Please design the bar that carries the two lower wheels of one track on a small classroom robot.

All positions are along the bar from its middle.
- ±8 mm: M4 bolts to the chassis.
- -56 mm: the M4 axle screw of a free wheel.
- +56 mm: a gearmotor's 4 mm shaft passes through and must never rub. The motor's bracket lies on the inner face, held by M4 screws at +40 and +72 mm. The motor's boss, 7 mm across, stands 0.5 mm proud of the bracket.

Near the middle another bar ends 5.1 mm above the centre line, so stay under it.

When someone leans on the robot, one wheel can carry 31 N, acting 17 mm outside the bar's outer face. Pupils bolt other things on as well, with M4 screws on an 8 mm grid. We make 10,000 a year, and children handle the edges.

All the fixings fall on an 8 mm grid, so the bar is a row of 19 holes: 154 mm long, 10 mm wide with round ends, 4 mm thick. The 10 mm width puts its top edge 5 mm above the centre line, just under the neighbouring bar.

Bending is worst at the chassis bolt, 48 mm from the wheel: 31 x 48 = 1,488 N·mm. Through a hole the section modulus is 61.7 mm³, so the stress is 24 MPa. The wheel's overhang adds a twist of 31 x 19 = 589 N·mm, about 14 MPa of shear. Aluminium 5052-H32 yields at about 190 MPa.

At 10,000 a year it is blanked and pierced from strip, then tumbled until its edges are round, about 0.4 mm, and anodised.

The holes are 4.2 mm, except the one at +56 mm. That is 5.2 mm, which leaves 0.6 mm round the shaft. On the inner face it is drilled out to 7.6 mm, 1 mm deep, so the motor's boss touches neither wall nor floor and the bracket lies flat.

CAD program (FreeCAD, mm):

```python
"""Side beam. The motor's bracket lies on the face z = 0."""

import FreeCAD as App
import Part
from FreeCAD import Vector
from math import radians, tan

GRID = 8
HOLE = 4.2
BEAM_T = 4
BEAM_W = 10
BEAM_EDGE_R = 0.4
SIDE_HOLES = 19
SHAFT_HOLE = 5.2  # in a side beam: the motor's shaft clears it wherever bracket and motor sit in their play
WHEELBASE = 14 * GRID
BOSS_D = 7
BOSS_H = 2.5
BRACKET_T = 2
BOSS_ROOM_D, BOSS_ROOM_DEPTH, DRILL_POINT = BOSS_D + 0.6, BOSS_H - BRACKET_T + 0.5, 118  # the motor's boss stands through the bracket into a drilled recess of the side beam


def beam_holes(holes, shaft_at=None):
    """Place and diameter of each hole along a flat beam."""
    return [(x, SHAFT_HOLE if x == shaft_at else HOLE) for x in ((k - (holes - 1) / 2) * GRID for k in range(holes))]


def flat_beam(holes, shaft_at=None):
    x_end = (holes - 1) * GRID / 2
    r = BEAM_W / 2
    outline = Part.Wire([
        Part.LineSegment(Vector(-x_end, -r, 0), Vector(x_end, -r, 0)).toShape(),
        Part.Arc(Vector(x_end, -r, 0), Vector(x_end + r, 0, 0), Vector(x_end, r, 0)).toShape(),
        Part.LineSegment(Vector(x_end, r, 0), Vector(-x_end, r, 0)).toShape(),
        Part.Arc(Vector(-x_end, r, 0), Vector(-x_end - r, 0, 0), Vector(-x_end, -r, 0)).toShape(),
    ])
    beam = Part.Face(outline).extrude(Vector(0, 0, BEAM_T))
    for x, d in beam_holes(holes, shaft_at):
        beam = beam.cut(Part.makeCylinder(d / 2, BEAM_T + 2, Vector(x, 0, -1)))
    return beam.makeFillet(BEAM_EDGE_R, [e for e in beam.Edges if e.BoundBox.ZLength < 0.01])


beam = flat_beam(SIDE_HOLES, WHEELBASE / 2)
beam = beam.cut(Part.makeCylinder(BOSS_ROOM_D / 2, BOSS_ROOM_DEPTH, Vector(WHEELBASE / 2, 0, 0)))
beam = beam.cut(Part.makeCone(BOSS_ROOM_D / 2, 0, BOSS_ROOM_D / 2 / tan(radians(DRILL_POINT / 2)), Vector(WHEELBASE / 2, 0, BOSS_ROOM_DEPTH)))

result = beam.removeSplitter()
Part.show(result)
```
